Four small motors in a robot vacuum cleaner, two for the wheels and two for the side brushes, each need the same first pinion; that makes 240,000 a year. It sits on a knurled 2 mm shaft that stands 6.5 mm out of the motor's face, and drives a gear of 36 teeth, module 0.5, profile shift −0.3 and 3 mm width, whose axis is 12 mm away. The gear's nearer face lies about 2.5 mm from the motor. The reduction is 3:1. It runs at about 5,000 rpm with 2.5 mN m, and 8 mN m for moments when a wheel is stuck. It must be quiet in a living room.

A reduction of 3:1 gives 12 teeth. With a 20° pressure angle, fewer than 17 would be undercut at the root; a profile shift of +0.3 avoids that, and with the gear's −0.3 the axes stay at 12 mm.

The load is light: 8 mN m at a 3 mm pitch radius is 2.7 N, about 6 MPa at the tooth root. Acetal takes that easily, runs quietly, and can be moulded with finished teeth, which beats cutting brass at 240,000 a year.

The pinion is 3.5 mm long, half a millimetre more than the gear, so the full tooth width stays in mesh when it is pressed on a little high or low. The bore is 1.92 mm, so the knurl of the 2 mm shaft bites in and no key or glue is needed. Between bore and tooth root 1.6 mm of material remains to hold that press fit.

The model, in FreeCAD:

```python
"""Motor pinion."""

import math
import FreeCAD as App
import Part
from FreeCAD import Vector

FAST = (0.5, 12, 36)
SHIFT, BACKLASH = 0.3, 0.12
SHAFT_BORE = 1.92  # on a knurled motor shaft of 2


def polar(r, angle):
    return Vector(r * math.cos(math.radians(angle)), r * math.sin(math.radians(angle)), 0)


def toothed(module, teeth, shift):
    """Teeth of 20 degrees, the first on +x. One arc stands for each involute flank, within 0.02 mm; cut the mould to the true involute."""
    pitch_r, pressure = module * teeth / 2, math.radians(20)
    base_r, tip_r, root_r = pitch_r * math.cos(pressure), pitch_r + module * (1 + shift), pitch_r - module * (1.25 - shift)
    thickness = module * (math.pi / 2 + 2 * shift * math.tan(pressure)) - BACKLASH / 2

    def half(r):
        roll = math.acos(min(base_r / r, 1))
        return math.degrees(thickness / 2 / pitch_r + math.tan(pressure) - pressure - math.tan(roll) + roll)

    low_r = max(base_r, root_r)
    flank = [root_r, (low_r + tip_r) / 2 - 0.1 * module, tip_r]
    edges = []
    for k in range(teeth):
        middle, following = 360 * k / teeth, 360 * (k + 1) / teeth
        edges += [
            Part.Arc(*[polar(r, middle - half(r)) for r in flank]).toShape(),
            Part.LineSegment(polar(tip_r, middle - half(tip_r)), polar(tip_r, middle + half(tip_r))).toShape(),
            Part.Arc(*[polar(r, middle + half(r)) for r in flank[::-1]]).toShape(),
            Part.LineSegment(polar(root_r, middle + half(root_r)), polar(root_r, following - half(root_r))).toShape(),
        ]
    return Part.Face(Part.Wire(edges))


def pinion_of(stage):
    return toothed(stage[0], stage[1], SHIFT)


pinion = pinion_of(FAST).extrude(Vector(0, 0, 3.5))
pinion = pinion.cut(Part.makeCylinder(SHAFT_BORE / 2, 3.5))

result = pinion
Part.show(result)
```
